The last gear of a small servo turns the output arm at 0.11 N m and tells a potentiometer its angle. Heights are from the case's underside.

- Driver: 10 teeth, module 0.25, 20 degrees, shift +0.5, z = 6.25 to 10.7, 4.29 mm away toward +x; ratio 2.3. A 5.07 mm wheel turns above it from z = 10.7.
- Guides: a fixed 3 mm nylon post, from the deck at z = 6.4 to z = 9, with a 0.2 mm washer on top; a 3.23 mm bore in the lid from z = 17 to 18.35. Side loads are 43 and 25 N.
- Potentiometer shaft: 1.2 mm, flat 0.3 mm from the axis and facing +x at mid-travel, ending at z = 11.5.
- Arm: 15-tooth serration, 3.15 over 2.75 mm, z = 18.6 to 20.5, with a 1.2 mm screw down to 17.2.
- Stops: posts from 1.81 mm radius, z = 13.7 to 16.1, their faces 0.6 mm beyond the radial lines 92 degrees either side of -x.

The walls allow 3.3 mm radius up to z = 12, and 2.7 mm above that. Quantity: 100,000 a year.

Wheel, shaft, stop lug and serration are one moulding, so no joint adds play between the teeth and the serration. Glass-filled nylon gives the teeth strength: they carry 110 / 2.70 = 41 N.

A ratio of 2.3 on ten teeth asks for 23. At module 0.25 the wheel is 6.36 mm across, which just clears the walls, and it is 3.85 mm wide. Its bore is 3.05 mm, because an unfilled post swells more in damp air than the filled gear round it.

The shaft is 3.32 mm across at its foot. There is no room for much more, as the wheel beside it passes with 0.1 mm to spare. The shaft tapers to a 3.2 mm journal, and the lug's top stops 0.12 mm under the bore's mouth, which keeps the gear down.

The lug is 1.2 mm wide and reaches 2.55 mm. A crush rib in the flatted pocket takes the lash out of the potentiometer's shaft. The gate sits in a notch 0.35 mm deep, so its pip touches nothing.

CAD program (CadQuery, mm):

```python
"""Output gear. Wheel, stop lug, shaft and spline in one; the top of the lug keeps it down under the lid. Heights are the case's."""

import math
import cadquery as cq

DRAFT = 0.5
LEAD_IN = 0.3
RIB_R = 0.3
RIB_CRUSH = 0.045
CEILING = 17

PRESSURE = math.radians(20)
PINION_ADDENDUM, PINION_DEDENDUM, TIP_CLEARANCE, ROOT_BLEND = 0.93, 1.2, 0.15, 0.45  # in modules
WHEEL_LASH = 0.02
# A pair of involute spur gears. The pinion is shifted out against undercut, the wheel for a stronger root.
MODULE, PINION, WHEEL = 0.25, 10, 23
PINION_SHIFT, WHEEL_SHIFT = 0.5, 0.25
WHEEL_Z = (6.6, 10.45)  # underside and top of the wheel
END_FLOAT, HEAD_FLOAT = 0.05, 0.12  # under and over each gear; wheels that overlap stay apart with all of it taken up
JOURNAL_D, SHAFT_D, POST_D, POST_TOP = 3.2, 3.32, 3, 9
POST_PLAY = 0.05  # the unfilled post swells more than the filled gear round it
OUTPUT_GATE, OUTPUT_GATE_NOTCH = 2, (0.8, 0.35)  # its radius; wide and deep, so that the pip stays clear of the deck
SPLINE_TEETH = 15
SPLINE_D = 3.15
SPLINE_ROOT_D = 2.75
SPLINE_Z = (18.5, 20.5)
LUG_WIDTH, LUG_REACH, CORE_TOP = 1.2, 2.55, 15
WASHER = (1.4, 2.6, 0.2)  # on top of the post
HORN_SEAT_Z = 21.2
HORN_SCREW_LENGTH = 4
HORN_PILOT_D = 1
POT_PLAY = 0.06
POT_SHAFT_D = 1.2
POT_SHAFT_FLAT = 0.3
POT_SHAFT_TOP = 11.5


def involute(angle):
    return math.tan(angle) - angle


def centres():
    teeth, shift = PINION + WHEEL, PINION_SHIFT + WHEEL_SHIFT
    wanted = involute(PRESSURE) + 2 * shift * math.tan(PRESSURE) / teeth
    working = PRESSURE
    for _ in range(8):
        working -= (involute(working) - wanted) / math.tan(working) ** 2
    return MODULE * teeth / 2 * math.cos(PRESSURE) / math.cos(working)


def wheel_radii():
    middle = PINION / 2 + PINION_SHIFT
    root, tip = MODULE * (middle - PINION_DEDENDUM), MODULE * (middle + PINION_ADDENDUM)
    reach = centres() - TIP_CLEARANCE * MODULE
    return reach - tip, reach - root


def at_height(z):
    return cq.Workplane("XY", origin=(0, 0, z))


def point(radius, angle):
    return radius * math.cos(angle), radius * math.sin(angle)


def turned(*points):
    """A solid of revolution round z, from its radii and heights."""
    return cq.Workplane("XZ").polyline(points).close().revolve(360, (0, 0, 0), (0, 1, 0))


def tooth_outline(plane, module, teeth, shift, radii, lash):
    """Involute teeth with fully rounded roots; one tooth points along +x."""
    root, tip = radii
    base = module * teeth / 2 * math.cos(PRESSURE)
    foot = max(base, root + ROOT_BLEND * module)
    thick = (math.pi / 2 + 2 * shift * math.tan(PRESSURE) - lash / module) / teeth + involute(PRESSURE)
    flank = [(r, thick - involute(math.acos(base / r))) for r in (foot + (tip - foot) * part for part in (0, 0.12, 0.35, 0.65, 1))]
    pitch = 2 * math.pi / teeth

    outline = plane.moveTo(*point(foot, -flank[0][1]))
    for middle in (k * pitch for k in range(teeth)):
        rising = [point(r, middle - half) for r, half in flank]
        falling = [point(r, middle + half) for r, half in reversed(flank)]
        outline = (
            outline.spline(rising[1:], includeCurrent=True)
            .lineTo(*falling[0])
            .spline(falling[1:], includeCurrent=True)
            .threePointArc(point(root, middle + pitch / 2), point(foot, middle + pitch - flank[0][1]))
        )
    return outline.close()


def spline_outline():
    """The serration between output shaft and horn."""
    corners = [(step, d / 2) for step, d in ((-0.12, SPLINE_D), (0.12, SPLINE_D), (0.38, SPLINE_ROOT_D), (0.62, SPLINE_ROOT_D))]
    return [point(r, 2 * math.pi * (k + step) / SPLINE_TEETH) for k in range(SPLINE_TEETH) for step, r in corners]


shaft_top, roof = CEILING - HEAD_FLOAT, POST_TOP + WASHER[2] + END_FLOAT
slope = math.tan(math.radians(DRAFT))

# Spline, its teeth chamfered at the top end
spline = at_height(SPLINE_Z[0]).polyline(spline_outline()).close().extrude(SPLINE_Z[1] - SPLINE_Z[0])
spline = spline.cut(
    turned(
        (SPLINE_D / 2 - LEAD_IN, SPLINE_Z[1]),
        (SPLINE_D / 2 + LEAD_IN, SPLINE_Z[1]),
        (SPLINE_D / 2 + LEAD_IN, SPLINE_Z[1] - 2 * LEAD_IN),
    )
)

# Shaft and journal
shaft = turned(
    (0, WHEEL_Z[1]),
    (SHAFT_D / 2, WHEEL_Z[1]),
    (SHAFT_D / 2 - (shaft_top - WHEEL_Z[1]) * slope, shaft_top),
    (JOURNAL_D / 2, shaft_top),
    (JOURNAL_D / 2, SPLINE_Z[0]),
    (0, SPLINE_Z[0]),
)

# Stop lug
lug_height = shaft_top - WHEEL_Z[1]
lug = (
    at_height(WHEEL_Z[1])
    .circle(LUG_REACH)
    .extrude(lug_height)
    .intersect(at_height(WHEEL_Z[1]).center(-LUG_REACH, 0).rect(2 * LUG_REACH, LUG_WIDTH).extrude(lug_height))
)

wheel = tooth_outline(at_height(WHEEL_Z[0]), MODULE, WHEEL, WHEEL_SHIFT, wheel_radii(), WHEEL_LASH).extrude(WHEEL_Z[1] - WHEEL_Z[0])
gear = wheel.union(shaft).union(lug).union(spline)

# Bore for the post, chamfered at its mouth, with a lead-in to the pocket above
bore_r = (POST_D + POST_PLAY) / 2
gear = gear.cut(
    turned(
        (0, WHEEL_Z[0]),
        (bore_r + LEAD_IN, WHEEL_Z[0]),
        (bore_r, WHEEL_Z[0] + LEAD_IN),
        (bore_r, roof),
        (POT_SHAFT_D / 2 + LEAD_IN, roof),
        (POT_SHAFT_FLAT, roof + 0.6),
        (0, roof + 0.6),
    )
)

# The gate lies in a notch at the bore's mouth
gear = gear.cut(
    at_height(WHEEL_Z[0])
    .center(OUTPUT_GATE / 2, 0)
    .slot2D(OUTPUT_GATE + OUTPUT_GATE_NOTCH[0], OUTPUT_GATE_NOTCH[0])
    .extrude(OUTPUT_GATE_NOTCH[1])
)

# Flatted pocket for the potentiometer's shaft, cored on up the shaft; a crush rib at its back takes out the lash
pocket_top = POT_SHAFT_TOP + 0.2
pocket = (
    cq.Sketch()
    .circle((POT_SHAFT_D + POT_PLAY) / 2)
    .push([(POT_SHAFT_FLAT + POT_SHAFT_D / 2, 0)])
    .rect(POT_SHAFT_D, 2 * POT_SHAFT_D, mode="s")
    .reset()
    .push([(-(POT_SHAFT_D / 2 - RIB_CRUSH + RIB_R), 0)])
    .circle(RIB_R, mode="s")
    .reset()
)
gear = gear.cut(at_height(roof).placeSketch(pocket).extrude(pocket_top - roof))

core_r, core_flat = (POT_SHAFT_D - 0.1) / 2, POT_SHAFT_FLAT - 0.02
narrowing = (CORE_TOP - pocket_top) * slope
core = turned((0, pocket_top), (core_r, pocket_top), (core_r - narrowing, CORE_TOP), (0, CORE_TOP)).intersect(
    cq.Workplane("XZ")
    .polyline(
        [
            (-POT_SHAFT_D, pocket_top),
            (core_flat, pocket_top),
            (core_flat - narrowing, CORE_TOP),
            (-POT_SHAFT_D, CORE_TOP),
        ]
    )
    .close()
    .extrude(POT_SHAFT_D, both=True)
)
gear = gear.cut(core)

# Pilot hole for the horn's screw
pilot_end = HORN_SEAT_Z - HORN_SCREW_LENGTH - 0.7
gear = gear.cut(
    turned(
        (0, SPLINE_Z[1]),
        (HORN_PILOT_D / 2 + 0.15, SPLINE_Z[1]),
        (HORN_PILOT_D / 2, SPLINE_Z[1] - 0.15),
        (HORN_PILOT_D / 2, pilot_end),
        (0, pilot_end),
    )
)

result = gear
```
